We need the rear skin of a welded outdoor charging cabinet. A building wall may stand 200 mm behind it, so no air, cable or door passes through.

Measure from the middle and from the floor sheet, on which the panel stands. The side walls' inner faces are at ±398 mm. The roof's underside is level at 2012 mm out to ±270, then falls at 10° to each side.

The side doors fill the space outside ±375 from 287 to 1691 mm high, right up to the cabinet's rear face, and need 3 mm above and below. The door jambs' outer faces are at ±375, and the panel closes their rear edges. Four cross stiffeners and two roof rails join its inside.

The cabinet is estimated at 448 kg and our crane lifts 500, so weight matters. Rain, snow and road salt. Quantity: 800 a year.

With nothing passing through it, the panel can be one flat, unbroken sheet, which leaves no joint in the rear face for rain to enter. It is 2 mm electro-galvanised DC01 steel, laser cut, welded in and powder coated. The zinc is there for the road salt, which would creep under powder alone from the first scratch.

Sheet thickness is a question of weight. The area is about 1.53 m², so 2 mm weighs 1.53 × 2 × 7.85 = 24 kg. At 3 mm it would be 36 kg, and the extra 12 would use almost a quarter of the crane's margin of 52. The welded stiffeners make up for the thin sheet.

The panel is 796 mm wide and fits between the side walls. Each long edge has a notch 23 mm deep and 1410 high. Without these the doors' rear edges, which lie in the panel's own plane, would have no room. At the notches the panel ends flush with the jambs' outer faces and covers their rear edges.

The top follows the roof, level in the middle and sloping at 10° beyond ±270.

CAD program (CadQuery, mm):

```python
"""Back panel.

z = 0 is the ground under the plinth; the panel stands on the floor sheet at FLOOR_Z, from which the brief measures.
x = 0 is the cabinet's rear face, and x points into the cabinet.
"""

from math import cos, radians, tan
import cadquery as cq

T = 2  # sheet of body and doors
HALF = 400
HEIGHT = 2135
CREST = 270
ROOF_ANGLE = 10
RETURN = 25
PLINTH_H = 118
FLOOR_T = 3
FLOOR_Z = PLINTH_H + FLOOR_T
VENT_Z = 1110
VENT_H = 1404
GAP = 3
JAMB_Y = HALF - RETURN


def symmetric(points):
    """Half an outline, followed by its mirror image in the first coordinate."""
    return points + [(-y, z) for y, z in reversed(points)]


def gable(half):
    """The underside of the roof (y, z), right half."""
    drop = T / cos(radians(ROOF_ANGLE))
    return [(half, HEIGHT - drop - (half - CREST) * tan(radians(ROOF_ANGLE))), (CREST, HEIGHT - drop)]


low, top = VENT_Z - VENT_H / 2 - GAP, VENT_Z + VENT_H / 2 + GAP
half_outline = [
    (HALF - T, FLOOR_Z),
    (HALF - T, low),
    (JAMB_Y, low),
    (JAMB_Y, top),
    (HALF - T, top),
    *gable(HALF - T),
]

result = cq.Workplane("YZ").polyline(symmetric(half_outline)).close().extrude(T)
```
